We need 40 flanges a year to hold an ion source on a CF200 port from the air side, after the source's neck has come through the port from within. Toward the port the flange must suit the standard gasket and bolts: 254 mm outside, recess 222.2, knife tip on 216.9, 24 M8 bolts on 231.8. A feedthrough plate of 190 diameter, with twelve M6 threads on a 166 circle, reaches 4 behind the sealing face and carries a 190 × 2.4 metal C-ring round a 184 step 1.9 high, while its connections, out to a radius of 72.3, must pass through the flange; air pushes the plate inward with 2.8 kN, the source weighs 500 N at up to 320 ahead of the sealing face, and the joint is baked at 150 °C.

A fixed flange of 254 could never come through the port with the source, so this one is separate and slides on over the connections. Its 152 bore clears them by 3.7 mm.

It is turned from 304L, which puts knife edge and C-ring seat on one axis and leaves only round tool marks under the seal. The bolt holes are drilled afterwards.

The register is 190.3 across and 4 deep. It centres the plate, and its wall backs the C-ring, which the air pushes outward. The plate's step meets the register's floor and so limits the squeeze to 1.9.

Twelve 6.6 holes take the M6 screws. Each carries 2,800 / 12 = 230 N from the air and at most 2 × 500 × 320 / (12 × 83) = 320 N from the overhanging weight. That makes 550 N, which is little for an M6; the force that squeezes the seal comes on top. The flange is 24.5 thick, which leaves 20.5 under the screw heads.

The part in FreeCAD (millimetres):

```python
"""Flange."""

import math

import FreeCAD as App
import Part
from FreeCAD import Vector

CLEAR = {4: 4.5, 5: 5.5, 6: 6.6}  # clearance holes
NECK_D = 190
BASE_SCREW_COUNT = 12
BASE_SCREW_R = 83
FLANGE_BORE, FLANGE_REGISTER = 152, 4
CF_D, CF_T, CF_BOLTS, CF_BOLT_D, CF_BOLT_R = 254, 24.5, 24, 8.4, 115.9  # CF200 (10 inch) flange
CF_WALL_R, CF_TIP_R, CF_TIP, CF_FLOOR, CF_SLOPE = 111.1, 108.45, 0.65, 1.2, 20  # CF200 knife edge


def angles(count, start=0):
    return [start + 360 * i / count for i in range(count)]


def circle(radius, count, start=0):
    return [(radius * math.cos(math.radians(a)), radius * math.sin(math.radians(a))) for a in angles(count, start)]


BASE_SCREWS = circle(BASE_SCREW_R, BASE_SCREW_COUNT)


def ring(outside, bore, height):
    blank = Part.makeCylinder(outside / 2, height)
    return blank.cut(Part.makeCylinder(bore / 2, height + 2, Vector(0, 0, -1)))


def turned(profile):
    points = [Vector(r, 0, z) for r, z in profile]
    face = Part.Face(Part.makePolygon(points + points[:1]))
    return face.revolve(Vector(0, 0, 0), Vector(0, 0, 1), 360)


CF_RECESS = [
    (NECK_D / 2 - 1, -1), (CF_WALL_R, -1),
    (CF_WALL_R, CF_TIP + (CF_WALL_R - CF_TIP_R) * math.tan(math.radians(CF_SLOPE))),
    (CF_TIP_R, CF_TIP), (CF_TIP_R - 0.2, CF_FLOOR), (NECK_D / 2 - 1, CF_FLOOR),
]
CF_HOLES = circle(CF_BOLT_R, CF_BOLTS, 180 / CF_BOLTS)
REGISTER_D = NECK_D + 0.3

flange = ring(CF_D, FLANGE_BORE, CF_T)
flange = flange.cut(Part.makeCylinder(REGISTER_D / 2, FLANGE_REGISTER + 1, Vector(0, 0, -1)))
flange = flange.cut(turned(CF_RECESS))
for diameter, points in ((CF_BOLT_D, CF_HOLES), (CLEAR[6], BASE_SCREWS)):
    flange = flange.cut([Part.makeCylinder(diameter / 2, CF_T + 2, Vector(x, y, -1)) for x, y in points])

result = flange.removeSplitter()
Part.show(result)
```
